Status lamps on a circuit board must be seen through a steel lid, and the lid must stay tight against splashes. Design the clear piece that fills its opening; it may be tinted, and it stays in the lid when that is taken off. Fitters will poke at it now and then.

The lid is 1.2 thick. Its opening is 19 x 5 with 1.5 corners, and the outside has to stay flush. Under the lid a foam gasket leaves a clear space of 26 x 27; measured from the middle of the lamp opening, that space runs 13 to each side, 11 down and 16 up. The board is about 12 mm below the lid. Indoors, 5 to 50 °C, 10,000 a year.

A flat pane glued behind the lid would leave a 1.2 mm pit that collects dirt. I give the piece a step: a raised part of 18.7 x 4.7, 1.2 high, fills the opening flush with the outside, with 0.15 mm of play a side.

Behind it a flange of 22 x 8, also 1.2 thick, overlaps the opening by 1.5 all round. That ledge takes the glue and makes the seal. A finger's push from outside loads the glue, so the ledge runs round all four sides. The flange stays well inside the 26 x 27 space, so it does not touch the foam.

Polycarbonate is clear and does not crack when poked. The piece is moulded and parted at the flange, so the mould's parting line stays behind the lid. The corners are rounded to 1.5 to match the opening, and to 2 on the flange.

The model, in FreeCAD:

```python
"""Lamp window."""

import FreeCAD as App
import Part
from FreeCAD import Vector

LID_T = 1.2
WINDOW = (19, 5)


def flat(w, h, thickness, r=1.5):
    """A flat piece on z = 0."""
    box = Part.makeBox(w, h, thickness, Vector(-w / 2, -h / 2, 0))
    upright = [e for e in box.Edges if e.BoundBox.ZLength > thickness / 2]
    return box.makeFillet(r, upright)


pane = flat(WINDOW[0] - 0.3, WINDOW[1] - 0.3, LID_T)
flange = flat(WINDOW[0] + 3, WINDOW[1] + 3, 1.2, r=2).translated(Vector(0, 0, -1.2))

result = pane.fuse(flange).removeSplitter()
Part.show(result)
```
